The open ends of a television mount's steel arms need closing, so that no sawn edge shows or scratches a hand; the tube is 40 x 20 mm outside with 1.5 mm walls and 3 mm corners. Counted from the tube's end, an upright sleeve 12 mm across crosses the middle of the bore with its near side 4 mm in, and at most 4 mm is free outside, where the arm turns past a plate. The cap may not stand out beyond the tube's sides, must go in by hand and stay in without glue, and 720,000 are used a year indoors.

The sleeve blocks the middle of the bore, so a full plug could go in only 4 mm. I split the plug into two blades with a 12 mm gap between them, which pass either side of the sleeve and reach 6 mm in.

The blades stand 0.35 mm clear of the tube's walls. Ten small ribs, 0.3 mm proud of the bore, do the gripping, so sawn tube of varying bore still holds the cap. Their inner half tapers as a lead-in.

A firm TPE, 90 Shore A, lets the ribs squeeze while the rim keeps its shape. The rim is 1.5 mm thick, follows the tube's outline and has a 1 mm rounded edge. Blades 1.2 mm thick with 1 degree of draft keep the walls even and let the cap leave a plain two-plate mould with no slides.

CAD program (FreeCAD, mm):

```python
"""Arm cap."""

import math

import FreeCAD as App
import Part
from FreeCAD import Vector

TUBE_H, TUBE_W, TUBE_WALL, TUBE_R = 40, 20, 1.5, 3
CAP_T, CAP_R = 1.5, 1
CAP_WALL, PLUG_L, PLUG_SPLIT, PLUG_PLAY = 1.2, 6, 12, 0.35
PLUG_GRIP, GRIP_R, GRIP_L = 0.3, 0.7, 2.5

bore_w, bore_h = TUBE_W - 2 * TUBE_WALL, TUBE_H - 2 * TUBE_WALL
cap = Part.makeBox(TUBE_W, TUBE_H, CAP_T, Vector(-TUBE_W / 2, -TUBE_H / 2, 0))
cap = cap.makeFillet(TUBE_R, [e for e in cap.Edges if e.BoundBox.ZLength > CAP_T / 2])
cap = cap.makeFillet(CAP_R, [e for e in cap.Edges if e.BoundBox.ZMin > CAP_T - 0.01])

# two blades that pass either side of the sleeve
out_x, out_y, out_r = bore_w / 2 - PLUG_PLAY, bore_h / 2 - PLUG_PLAY, TUBE_R - TUBE_WALL
in_r = out_r - CAP_WALL


def blade_outline(inset, z):
    """Closed outline of a blade at height z, its walls drawn in by inset."""
    split = PLUG_SPLIT / 2 + inset
    # the inner and outer corners share their centres
    cx, cy = out_x - out_r, out_y - out_r

    def corner(r, side):
        m = r * math.sqrt(0.5)
        return [
            Vector(cx, side * (cy + r), z),
            Vector(cx + m, side * (cy + m), z),
            Vector(cx + r, side * cy, z),
        ]

    out_low, out_high = corner(out_r - inset, -1), corner(out_r - inset, 1)
    in_low, in_high = corner(in_r + inset, -1), corner(in_r + inset, 1)
    ends = [Vector(split, c[0].y, z) for c in (out_low, out_high, in_high, in_low)]
    curves = [
        Part.LineSegment(ends[0], out_low[0]),
        Part.Arc(*out_low),
        Part.LineSegment(out_low[2], out_high[2]),
        Part.Arc(*reversed(out_high)),
        Part.LineSegment(out_high[0], ends[1]),
        Part.LineSegment(ends[1], ends[2]),
        Part.LineSegment(ends[2], in_high[0]),
        Part.Arc(*in_high),
        Part.LineSegment(in_high[2], in_low[2]),
        Part.Arc(*reversed(in_low)),
        Part.LineSegment(in_low[0], ends[3]),
        Part.LineSegment(ends[3], ends[0]),
    ]
    return Part.Wire([c.toShape() for c in curves])


root = blade_outline(0, 0)
tip = blade_outline(PLUG_L * math.tan(math.radians(1)), -PLUG_L)
blade = Part.makeLoft([root, tip], True, True)
cap = cap.fuse(blade).fuse(blade.rotated(Vector(0, 0, 0), Vector(0, 0, 1), 180))
root_box = App.BoundBox(-bore_w / 2, -bore_h / 2, -0.1, bore_w / 2, bore_h / 2, 0.1)
cap = cap.makeFillet(PLUG_PLAY, [e for e in cap.Edges if root_box.isInside(e.BoundBox)])

x, y = bore_w / 2 + PLUG_GRIP - GRIP_R, bore_h / 2 + PLUG_GRIP - GRIP_R
# soft ribs, squeezed in the tube, and their lead-in
rib = Part.makeCylinder(GRIP_R, GRIP_L, Vector(0, 0, -GRIP_L)).fuse(
    Part.makeCone(
        GRIP_R - GRIP_L * math.tan(math.radians(10)),
        GRIP_R,
        GRIP_L,
        Vector(0, 0, -2 * GRIP_L),
    )
)


def place_rib(px, py, angle):
    """Rib at (px, py), its seam turned by angle to lie inside the blade."""
    return rib.rotated(Vector(0, 0, 0), Vector(0, 0, 1), angle).translated(Vector(px, py, 0))


side_ribs = [
    place_rib(px, py, angle)
    for px, angle in ((-x, 0), (x, 180))
    for py in (-bore_h / 3, 0, bore_h / 3)
]
end_ribs = [
    place_rib(px, py, angle)
    for px in (-(PLUG_SPLIT + 2) / 2, (PLUG_SPLIT + 2) / 2)
    for py, angle in ((-y, 90), (y, 270))
]

result = cap.multiFuse(side_ribs + end_ribs)
Part.show(result)
```
